One removable plate carries 8 kg of electrics in a welded cabinet, 200 a year. In mm, x from its middle and y from the floor, it screws to M6 threads at ±261, 360/700, which may lie 2 off, and takes M4 screws for a PC at 160, drives at 35 and −40 and a controller at −165 (all y 543/707), a filter at −10, 203/317, supplies at 92 and 200 (y 278.5/451.5), a DIN rail at −235/5, 400, and an earth bar at 73/247, 215, with an M5 earth point at 45, 205. Screw heads stand out behind each supply, ±38.5 and ±58.5 from its centre at y 365; a laser fills the space below y 339 for x under −71; and the plate leaves through an opening from x −316 to 274, y 160 to 722.

The opening and the laser set the outline. The plate is 544 mm wide and reaches from 185 to 718 mm. Its lower left corner is cut away below 345 mm as far as x −50, which clears the laser by 6 mm above and 21 mm beside.

It is laser cut from 2.5 mm galvanised sheet. The zinc protects it without paint, so the earth point and the metal cases have bare metal to touch. The units are fitted from the front only, so their 18 screws go into self-clinching M4 nuts in 5.4 mm holes, with an M5 one for earth.

The four frame holes are 10 mm for M6 screws, which gives the 2 mm of float that the welded frame needs; they want heavy washers. Eight 8 mm holes let the supplies' screw heads sink in, so the supplies sit flat.

The model, in build123d:

```python
"""Mounting plate."""

import math
from collections import namedtuple
from build123d import *

PITCH = {2: 0.4, 3: 0.5, 4: 0.7, 5: 0.8, 6: 1, 8: 1.25}  # ISO 261 coarse
CLEARANCE = {2: 2.4, 3: 3.4, 4: 4.5, 5: 5.5, 6: 6.6, 8: 9}  # ISO 273 medium
CLINCH = {4: (5.4, 7.9, 2), 5: (6.4, 8.7, 2), 6: (8.7, 11, 4)}  # self-clinching nuts: hole, body, height
SLOT_PLAY, SLOT_SPARE, SLOT_DEEPER = 0.02, 1, 0.5  # a dowel's room in its slot: across, each way along, and under its end
FACES = {"+X": (1, 0, 0), "-X": (-1, 0, 0), "+Y": (0, 1, 0), "-Y": (0, -1, 0), "+Z": (0, 0, 1), "-Z": (0, 0, -1)}
Holes = namedtuple("Holes", "kind d face level places depth through pitch head_d head_depth", defaults=(True, 0, 0, 0))


def plain(d, face, level, places, depth, through=True):
    return Holes("plain", d, face, level, places, depth, through)


def clear(m, face, level, places, depth):
    return plain(CLEARANCE[m], face, level, places, depth)


def tapped(m, face, level, places, depth, through=False, pitch=None):
    return Holes("tapped", m, face, level, places, depth, through, pitch or PITCH[m])


def clinched(m, face, level, places, depth):
    return plain(CLINCH[m][0], face, level, places, depth)


def hole_and_slot(pair):
    """For a piece that goes over two dowels: the reamed hole for the first, and the outline of the slot for the second."""
    (first, second), r = [complex(*p) for p in pair.places], (pair.d + SLOT_PLAY) / 2
    along = (second - first) / abs(second - first)
    corners = [second + along * complex(a, b) for a, b, _ in oblong(*both(r + SLOT_SPARE), *both(r))]
    return pair._replace(kind="reamed", places=pair.places[:1]), [(c.real, c.imag, r) for c in corners]


def grid(firsts, seconds):
    return [(a, b) for a in firsts for b in seconds]


def both(half, middle=0):
    return (middle - half, middle + half)


def oblong(a0, a1, b0, b1, r=0):
    return [(a0, b0, r), (a1, b0, r), (a1, b1, r), (a0, b1, r)]


TUBE = 50
FRAME_Y = 492
MIDDLE_BAR_Y = -110
PANEL_T = 2.5
PANEL_HALF = 272
PANEL_ZS, PANEL_KNEE = (185, 345, 718), -50  # it steps up over the laser
PANEL = [(x, PANEL_ZS[k], 3) for x, k in ((PANEL_KNEE, 0), (PANEL_HALF, 0), (PANEL_HALF, 2), (-PANEL_HALF, 2), (-PANEL_HALF, 1), (PANEL_KNEE, 1))]
POST = 30
PANEL_BOLT_XS = both((FRAME_Y - MIDDLE_BAR_Y - TUBE - POST) / 2)
PANEL_BOLT_ZS = (360, 700)
PANEL_HOLE = 10
Unit = namedtuple("Unit", "x y w h deep")
UPPER_ROW, LOWER_ROW = 625, 400
PC, CONTROL = Unit(160, UPPER_ROW, 160, 150, 60), Unit(-165, UPPER_ROW, 140, 150, 50)
X_DRIVE, Z_DRIVE = [Unit(x, UPPER_ROW, 40, 150, 130) for x in (35, -40)]
FILTER, EARTH_BAR = Unit(-10, 260, 60, 100, 45), Unit(160, 215, 160, 12, 12)
SUPPLY_H, SUPPLY_PLATE_T = 30, 4  # each supply comes off with its own plate; its screws may enter 2 mm
SUPPLIES = SUPPLY_24, SUPPLY_15 = [Unit(x, 365, 97, 159, SUPPLY_PLATE_T + SUPPLY_H) for x in (92, 200)]
DIN_RAIL, DIN_T = Unit(-115, LOWER_ROW, 300, 35, 7.5), 1  # EN 60715 top hat
EAR, EAR_T = 14, 2
EARTH_AT = (45, 205)
SUPPLY_TAPS = tapped(3, "-Z", 0, grid(both(38.5), both(58.5)), 2)
DIN_BOLTS = clear(4, "+Z", DIN_T, grid(both(DIN_RAIL.w / 2 - 30), [0]), DIN_T)
EARTH_BAR_BOLTS = clear(4, "+Z", EAR_T, grid(both((EARTH_BAR.w + EAR) / 2), [0]), EAR_T)


def ear_bolts(unit):
    return clear(4, "+Z", EAR_T, grid([0], both((unit.h + EAR) / 2)), EAR_T)


UNIT_BOLTS = {**{unit: ear_bolts(unit) for unit in (PC, CONTROL, X_DRIVE, Z_DRIVE, FILTER, *SUPPLIES)}, DIN_RAIL: DIN_BOLTS, EARTH_BAR: EARTH_BAR_BOLTS}
PANEL_HOLES = {
    "frame": plain(PANEL_HOLE, "+Z", 0, grid(PANEL_BOLT_XS, PANEL_BOLT_ZS), PANEL_T),
    "units": clinched(4, "+Z", 0, [(unit.x + x, unit.y + y) for unit, bolts in UNIT_BOLTS.items() for x, y in bolts.places], PANEL_T),
    "screw heads": plain(8, "+Z", 0, [(u.x + x, u.y + y) for u in SUPPLIES for x, y in SUPPLY_TAPS.places], PANEL_T),
    "earth": clinched(5, "+Z", 0, [EARTH_AT], PANEL_T),
}


def segments(points):
    """A closed outline of corners (x, y) or (x, y, radius), as lines (start, end) and arcs (start, end, centre, turn)."""
    corners = []
    for k, p in enumerate(points):
        here, before, after = (complex(*q[:2]) for q in (p, points[k - 1], points[(k + 1) % len(points)]))
        if len(p) < 3 or not p[2]:
            corners.append((here, here))
            continue
        come, go = (here - before) / abs(here - before), (after - here) / abs(after - here)
        angle = math.atan2((go / come).imag, (go / come).real)
        back, turn = p[2] * math.tan(abs(angle) / 2), math.copysign(1, angle)
        corners.append((here - come * back, here + go * back, here - come * back + come * 1j * turn * p[2], turn))
    path = []
    for corner, following in zip(corners, corners[1:] + corners[:1]):
        if len(corner) > 2:
            path.append(corner)
        if abs(following[0] - corner[1]) > 1e-6:
            path.append((corner[1], following[0]))
    return path


def outline(points):
    """The sketch of such an outline."""
    with BuildSketch() as sketch:
        with BuildLine():
            for start, end, *arc in segments(points):
                ends = (start.real, start.imag), (end.real, end.imag)
                if arc:
                    RadiusArc(*ends, -arc[1] * abs(start - arc[0]))
                else:
                    Line(*ends)
        make_face()
    return sketch.sketch


def slab(points, low, high, plane=Plane.XY, mode=Mode.ADD):
    extrude(plane.offset(low) * outline(points), amount=high - low, dir=plane.z_dir, mode=mode)


def mouths(holes):
    """Where the holes enter the piece."""
    return [{"X": (holes.level, a, b), "Y": (a, holes.level, b), "Z": (a, b, holes.level)}[holes.face[1]] for a, b in holes.places]


def seats(holes, *frames, sink=None):
    """Where the heads of the screws in these holes bear, for each placed copy of the piece."""
    down = holes.head_depth if sink is None else sink
    return [frame * Plane(p, z_dir=FACES[holes.face]).location * Pos(0, 0, -down) for frame in frames or [Pos()] for p in mouths(holes)]


def pilot(holes):
    """Diameter and depth that are drilled before a tap or a reamer."""
    if holes.kind == "tapped":
        return round(holes.d - holes.pitch + 0.001, 1), holes.depth + (0 if holes.through else 2 * holes.pitch)
    return round(holes.d - 0.2, 1), holes.depth + (0 if holes.through else 0.7)


def drill(*patterns):
    """Cuts hole patterns; threads are plain, at their major diameter."""
    for holes in patterns:
        if holes.kind == "located":
            holes, slot = hole_and_slot(holes)
            plane = {"X": Plane.YZ.offset(holes.level), "Y": Plane.XZ.offset(-holes.level), "Z": Plane.XY.offset(holes.level)}[holes.face[1]]
            extrude(plane * outline(slot), amount=holes.depth + SLOT_DEEPER, dir=-Vector(FACES[holes.face]), mode=Mode.SUBTRACT)
        r, head = holes.d / 2, holes.head_d / 2
        if holes.head_depth:
            side = [(head, 0), (head, -holes.head_depth), (r, -holes.head_depth)]
        else:
            side = [(head, 0), (r, r - head)] if head else [(r, 0)]
        side.append((r, -holes.depth))
        if holes.kind in ("tapped", "reamed") and not holes.through:
            d, depth = pilot(holes)
            side += [(d / 2, -holes.depth), (d / 2, -depth)]
        cutter = Solid.revolve((Plane.XZ * outline([(0, 0), *side, (0, side[-1][1])])).face(), 360, Axis.Z)
        add([place * cutter for place in seats(holes, sink=0)], mode=Mode.SUBTRACT)


points = PANEL
low = -PANEL_T
high = 0
holes = PANEL_HOLES

with BuildPart() as plate:
    slab(points, low, high)
    drill(*holes.values())

result = plate.part
```
